Design the upper surface of one suction zone on a flat cutting table, which has to spread the suction evenly. It lies on a plenum 1,700 mm wide, and the zones follow each other at 517 mm. Measured from the plenum's centre, its air grooves are 30 mm wide and 470 mm long, at 50 mm pitch across the width, the first pair at ±25 mm. A 60 mm wide channel joins them across the middle. A sponge cord 8 mm inside the edge must be pressed down all round.

M5 threads lie below at ±300 and ±830 mm across and ±175 mm along. A 4 mm felt mat lies on top, so nothing may stand out. Stock weighs up to 50 kg/m², suction reaches 0.25 bar, and the air leaves by a 46 mm bore. We use 240 a year.

The plate has to spread suction evenly and stay flat. I use 4.76 mm 6061-T6 plate, which eight screws hold flat on the plenum and which leaves material under the 2.9 mm deep countersinks. Over the 60 mm channel, 0.25 bar bends it by less than 0.01 mm.

The holes are 2 mm at 25 mm pitch, 64 across and 19 along. Each groove then feeds two columns, whose holes lie wholly inside its 30 mm width. Together the 1,216 holes open 3,820 mm², against 1,660 mm² in the outlet, so they don't throttle the flow. The grid also leaves about 6 mm of metal between a countersink and the nearest hole.

At 516 mm long, the plate leaves 1 mm to its neighbour. It is drilled, countersunk and cut to size on a router in one clamping, then anodised.

The model, in build123d:

```python
"""Top plate."""

import itertools
from build123d import *

X, Y, Z = Vector(1, 0, 0), Vector(0, 1, 0), Vector(0, 0, 1)
ORIGIN = (0, 0, 0)
CUT = Mode.SUBTRACT


def pm(half, about=0):
    return (about - half, about + half)


def row(count, pitch, about=0):
    return tuple(about + (k - (count - 1) / 2) * pitch for k in range(count))


def grid(*values):
    """Every point that the given x, y and z values make."""
    return list(itertools.product(*(v if isinstance(v, tuple) else (v,) for v in values)))


CLEARANCE = {3: 3.4, 4: 4.5, 5: 5.5, 6: 6.6, 8: 9}
SUNK_HEAD = {4: 8.96, 5: 11.2}  # ISO 10642
PLATE = 4.76
BED_W = 1700
ZONE_L = 517
TOP_T = PLATE
ZONE_GAP = 1
SUCTION_D, SUCTION_PITCH, SUCTION_COLUMNS, SUCTION_ROWS = 2, 25, 64, 19
INNER_BEARER_X = 300
BED_EDGE_SCREW_X = 830
BED_SCREW_XS, BED_SCREW_YS = pm(BED_EDGE_SCREW_X) + pm(INNER_BEARER_X), pm(175)


def plane(origin=ORIGIN, up=Z, right=None):
    """A work plane that looks along up."""
    if right is None:
        right = Y if abs(up.X) > 0.01 else X
    return Plane(origin, x_dir=right, z_dir=up)


def at(origin=ORIGIN, up=Z, right=None):
    return plane(origin, up, right).location


def boss(points, way, d, length, mode=Mode.ADD):
    with Locations(*(at(p, way) for p in points)):
        Cylinder(d / 2, length, align=(Align.CENTER, Align.CENTER, Align.MIN), mode=mode)


def drill(points, way, d, depth):
    boss(points, way, d, depth, CUT)


def countersink(points, way, d, hole):
    with Locations(*(at(p, way) for p in points)):
        Cone(d / 2, hole / 2, (d - hole) / 2, align=(Align.CENTER, Align.CENTER, Align.MIN), mode=CUT)


def sunk_hole(points, way, size, depth):
    drill(points, way, CLEARANCE[size], depth)
    countersink(points, way, SUNK_HEAD[size], CLEARANCE[size])


with BuildPart() as plate:
    with BuildSketch(mode=Mode.PRIVATE) as blank:
        Rectangle(BED_W, ZONE_L - ZONE_GAP)
    holes = grid(row(SUCTION_COLUMNS, SUCTION_PITCH), row(SUCTION_ROWS, SUCTION_PITCH), 0)
    extrude(Face(blank.wire(), [Wire.make_circle(SUCTION_D / 2, Plane(p)) for p in holes]), TOP_T, dir=Z)
    sunk_hole(grid(BED_SCREW_XS, BED_SCREW_YS, TOP_T), -Z, 5, TOP_T)

result = plate.part
```
